- Swings a belt idler into two V-belts to drive a mower's cutter. Released, it swings 19° anticlockwise and puts a brake on.
- Datum: pivot axis, clutch engaged, seen from the machine's right; angles run anticlockwise from forward.
- Pivot hub: 30 mm diameter.
- Idler: M10 axle screw at 142 mm, 193°. The belts push it down with about 125 N, 31.5 mm to the left of the arm.
- Return spring: pulls down at 103 mm, 207°, with 148 N engaged and 98 N braking. Its hooks are 17 mm inside. Its lower end is fixed 92 mm behind the pivot and 221 mm below it.
- Brake drum: 148.4 mm diameter, centre at 108 mm, 35°. After the swing, a pad 9.8 mm thick with its backing meets it 36.9 mm ahead of the pivot and 8.6 mm above.
- Start switch: lets the engine start only with the clutch released. Its upright plunger, 6 mm in diameter, stands under the arm, 26.5 mm behind the pivot, with its tip 36 mm below the pivot. The arm must leave it free when engaged and push it in when braking.
- Dust, engine vibration. 300 a year.

One flat plate can do all four jobs, since spring, brake pad and switch lie almost in its plane and the idler stands beside it on its screw. I laser cut it from S235 and weld it to the hub.

Strength is no issue: 125 N at 142 mm is 18 N m. What matters is that the idler stays square to the belts, because their push also twists the arm. At 9.53 mm thick it twists by about 0.05°. That thickness also gives the idler's M10 screw its thread.

The long limb tapers from 43 mm at the pivot to 30 mm at the idler. Its lower edge clears the switch's plunger by 9 mm when engaged and pushes it in by about 4 mm when braking, so the limb must not be made deeper or slimmer there without moving the switch. The spring's ear is only 13 mm wide, so that it lies inside the hook.

The brake's heel is short on purpose. The spring leans forward by then, and its 98 N acts about 61 mm from the pivot, while the drum's push passes only 21 mm from it. The pad is therefore pressed on with about 290 N, before friction. The heel ends in a straight edge, to which the pad's backing is welded.

CAD program (build123d, mm):

```python
"""Clutch arm. Its long end carries the idler; as that leaves the belts, its short end puts the brake on.

Drawn where it stands in the machine, clutch engaged: y forward, z up, with the pivot at y 806.5, z 343.1; x runs to the right from the arm's left face.
"""

import math
from build123d import *

PLATE = 4.76  # 3/16 inch
THICK = 9.53  # 3/8 inch
B_BELT = (17, 11, 4.2)  # top width, height, pitch line below the top
LARGE_PULLEY = 140  # pitch diameter
PULLEY_HUB_L = 20.5
HINGE = (895, 405)  # y, z of the brake drum's centre
CLUTCH_PIVOT_AT = (108, 215)  # distance and degrees from the drum's centre
CLUTCH_ARM = (142, 193)  # from the pivot to the idler, with the clutch in
CLUTCH_SPRING_ARM = (103, 207)  # to the return spring
CLUTCH_SWING = 19  # degrees
CLUTCH_HUB_D = 30
SPRING_EYE_D = 6
SPRING_EAR_R = 6.5  # small enough to lie inside the spring's hooks
DRUM_R = LARGE_PULLEY / 2 + B_BELT[2]
SHOE_ANGLE = 226  # where the brake meets the drum
LINING = (18, 30, 5)
HOUSING_X = (215, 565)
SPACER_L = 3


def polar(r, degrees, about=(0, 0)):
    return about[0] + r * math.cos(math.radians(degrees)), about[1] + r * math.sin(math.radians(degrees))


def turned(point, degrees, about):
    return polar(math.dist(point, about), math.degrees(math.atan2(point[1] - about[1], point[0] - about[0])) + degrees, about)


def outline(points):
    """A face through (u, v) corners; (u, v, r) rounds that corner."""
    ends, edges = [], []
    for k, p in enumerate(points):
        a, b, c = (Vector(*q[:2]) for q in (points[k - 1], p, points[(k + 1) % len(points)]))
        if len(p) < 3 or not p[2]:
            ends.append((b, b))
            continue
        u, v = (a - b).normalized(), (c - b).normalized()
        half = math.radians(u.get_angle(v)) / 2
        ends.append((b + u * (p[2] / math.tan(half)), b + v * (p[2] / math.tan(half))))
        edges.append(Edge.make_three_point_arc(ends[-1][0], b + (u + v).normalized() * (p[2] / math.sin(half) - p[2]), ends[-1][1]))
    edges += [Edge.make_line(ends[k - 1][1], ends[k][0]) for k in range(len(ends)) if (ends[k - 1][1] - ends[k][0]).length > 1e-6]
    face = Face(Wire.combine(edges)[0])
    return face if face.normal_at().Z > 0 else -face


def wrap(wheels, out=0):
    """The straights and arcs of a band that runs anticlockwise round (u, v, r) wheels, out beyond them; a negative r presses on its back."""
    runs = []
    for a, b in zip(wheels, wheels[1:] + wheels[:1]):
        way = math.degrees(math.atan2(b[1] - a[1], b[0] - a[0]) - math.acos((a[2] - b[2]) / math.dist(a[:2], b[:2])))
        runs.append((polar(a[2] + out, way, a), polar(b[2] + out, way, b), way))
    edges = []
    for wheel, (start, end, way), (after, _, next_way) in zip(wheels[1:] + wheels[:1], runs, runs[1:] + runs[:1]):
        turn = (next_way - way) % 360 - 360 * (wheel[2] < 0)
        edges += [Edge.make_line(start, end), Edge.make_three_point_arc(end, polar(wheel[2] + out, way + turn / 2, wheel), after)]
    return edges


def hull(wheels, out=0):
    return Face(Wire(wrap(wheels, out)))


CLUTCH_PIVOT = polar(*CLUTCH_PIVOT_AT, HINGE)
CLUTCH_IDLER = polar(*CLUTCH_ARM, CLUTCH_PIVOT)
CLUTCH_SPRING_EYE = polar(*CLUTCH_SPRING_ARM, CLUTCH_PIVOT)
IN_PULLEY_X = HOUSING_X[0] - SPACER_L
SHOE_PLACE = (Pos(IN_PULLEY_X - PULLEY_HUB_L / 2, *turned(polar(DRUM_R, SHOE_ANGLE, HINGE), -CLUTCH_SWING, CLUTCH_PIVOT))
              * Rot(SHOE_ANGLE - CLUTCH_SWING - 90, 0, 0))

back = LINING[2] + PLATE
heel = [(-15, back), (24, back), (30, 30), (10, 48), (-15, back + 10)]
with BuildPart() as arm:
    with BuildSketch(Plane.YZ):
        add(hull([(*CLUTCH_PIVOT, 21.5), (*CLUTCH_IDLER, 15)]))
        add(hull([(*CLUTCH_SPRING_EYE, SPRING_EAR_R), (*polar(CLUTCH_SPRING_ARM[0], CLUTCH_ARM[1], CLUTCH_PIVOT), 14)]))
        add(outline([tuple((SHOE_PLACE * Pos(0, *p)).position)[1:] for p in heel]))
        with Locations(CLUTCH_PIVOT):
            Circle(CLUTCH_HUB_D / 2 + 0.15, mode=Mode.SUBTRACT)
        with Locations(CLUTCH_IDLER):
            Circle(10 / 2, mode=Mode.SUBTRACT)
        with Locations(CLUTCH_SPRING_EYE):
            Circle(SPRING_EYE_D / 2, mode=Mode.SUBTRACT)
    extrude(amount=THICK)

result = arm.part
```
